- Holds the stator and the front rotor bearing of a robot joint, and closes the gear's grease space.
- Datum: the joint's axis; z = 0 on the rear face of the gear's fixed ring, z running toward the motor.
- Fixed ring: 85 mm outside. Eight M4 screws come through it on a 75 mm circle, reach 6 mm beyond its rear face, and pull it against the gear's case, which surrounds it and ends at z = -2. To hold 200 N m by friction each needs 4.4 kN.
- Shaft seal 25 x 33 x 4 between ring and bearing.
- Bearing 25 x 37 x 7, front face at z = 5.5, pushed forward by a 186 N spring.
- Stator: 85 mm outside, stack from z = 17 to 30, coils 5.5 mm beyond each end. Bonded. Air gap 0.6 mm.
- Rear plate: 85 mm spigot, seat at z = 38.5, four M2.5 screws on 89.5 mm.
- All of it slides into a 95 mm bore.
- 120 a year.

The 0.6 mm air gap rules: stator and bearing must share one axis. The case is turned from 6061-T6, and the stator seat (85.05 mm, with room for adhesive) and the bearing seat (36.99 mm, a light press) are cut in one chucking. Aluminium also leads the coils' heat outward.

The outside is 94 mm, so it slides into the 95 mm bore and leaves a wall of 4.5 mm round the stator. The M2.5 threads sit in the middle of that wall.

The stator's stack rests on a shoulder at z = 17. Behind it the floor lies at z = 10.5, 1 mm clear of the coils. A 1 mm web with a 31 mm hole parts bearing from seal, and takes the spring's push.

At the front, a lip of 1.5 mm reaches over the fixed ring and centres it. The M4 threads are 7 mm deep, and the screws fill 6 mm of them: 4,400 / (3.14 x 4 x 6 x 0.75) = 78 MPa in shear, which the aluminium bears. The surface stays bare.

CAD program (CadQuery, mm):

```python
"""Large motor case. Its z runs the brief's way but is 57.5 mm greater: the fixed ring's rear face lies at z = 57.5 here."""

import math
import cadquery as cq

METRIC = {2.5: (0.45, 2.05), 4: (0.7, 3.3)}  # pitch, core
DRILL_POINT = 118
LEAD_IN = 0.5
SLIP = 0.03
BOND = 0.05
PRESS = 0.01
HUB_FLANGE = 9.5
SEAL_WIDTH = 4
MAGNET_OVERHANG = 2
SPLINE_SCREWS = 8
EDGE = 0.3

# The sizes of the joint drive
pilot = 95
roller = (60, 90, 13)
cup = 22
spline, spline_w, spline_pcd, spline_m = 85, 10, 75, 4
ball = (25, 37, 7)
stator_d, stack, stator_len = 85, 13, 24

# The levels along its axis that follow from them
case_d = pilot - 1
coil_end = (stator_len - stack) / 2
z_roller = HUB_FLANGE + roller[2]
z_cup = z_roller + 3
z_spline = z_cup + cup
z_motor = z_spline + spline_w
z_front = z_motor + SEAL_WIDTH + 1.5
z_rotor = z_front + ball[2] + 2.5
z_stack = z_rotor + MAGNET_OVERHANG
z_plate = z_stack + stack + coil_end + 1


def tapped(m, depth):
    """The cutter of a blind tapped hole: it enters at the origin and runs down -z."""
    pitch, core_d = METRIC[m]
    r, core = m / 2, core_d / 2
    drilled = depth + 2 * pitch
    tip = drilled + core / math.tan(math.radians(DRILL_POINT / 2))
    return (
        cq.Workplane("XZ")
        .polyline([(0, 0.5), (r, 0.5), (r, -depth), (core, -depth), (core, -drilled), (0, -tip)])
        .close()
        .revolve(360, (0, 0, 0), (0, 1, 0))
        .val()
    )


seal, web, seat = ball[0] / 2 + 4, ball[0] / 2 + 3, (ball[1] - PRESS) / 2
stator, floor = (stator_d + BOND) / 2, z_stack - coil_end - 1
recess = (spline + SLIP) / 2
outer, z_low, z_top = case_d / 2, z_motor - 1.5, z_plate + 2

# Half section: points are (radius, z)
case = (
    cq.Workplane("XZ")
    .polyline([
        (seal, z_motor + EDGE), (seal + EDGE, z_motor),
        (recess, z_motor),
        (recess, z_low + EDGE), (recess + EDGE, z_low),
        (outer - EDGE, z_low), (outer, z_low + EDGE),
        (outer, z_top - EDGE), (outer - EDGE, z_top),
        (stator + LEAD_IN, z_top), (stator, z_top - LEAD_IN),
        (stator, z_stack), (stator_d / 2 - 1, z_stack),
        (stator_d / 2 - 1, floor),
        (seat + LEAD_IN, floor), (seat, floor - LEAD_IN),
        (seat, z_front), (web, z_front),
        (web, z_front - 1), (seal, z_front - 1),
    ])
    .close()
    .revolve(360, (0, 0, 0), (0, 1, 0))
)

# Spline screws, from the front face
spline_tap = tapped(spline_m, 7)
spline_holes = (
    cq.Workplane("YX", origin=(0, 0, z_motor))
    .polarArray(spline_pcd / 2, 0, 360, SPLINE_SCREWS)
    .eachpoint(lambda loc: spline_tap.moved(loc), True)
)

# Plate screws, from the rear face
plate_tap = tapped(2.5, 7)
plate_holes = (
    cq.Workplane("XY", origin=(0, 0, z_top))
    .polarArray((case_d + stator_d) / 4, 45, 360, 4)
    .eachpoint(lambda loc: plate_tap.moved(loc), True)
)

for hole in spline_holes.vals() + plate_holes.vals():
    case = case.cut(cq.Workplane(obj=hole))

result = case
```
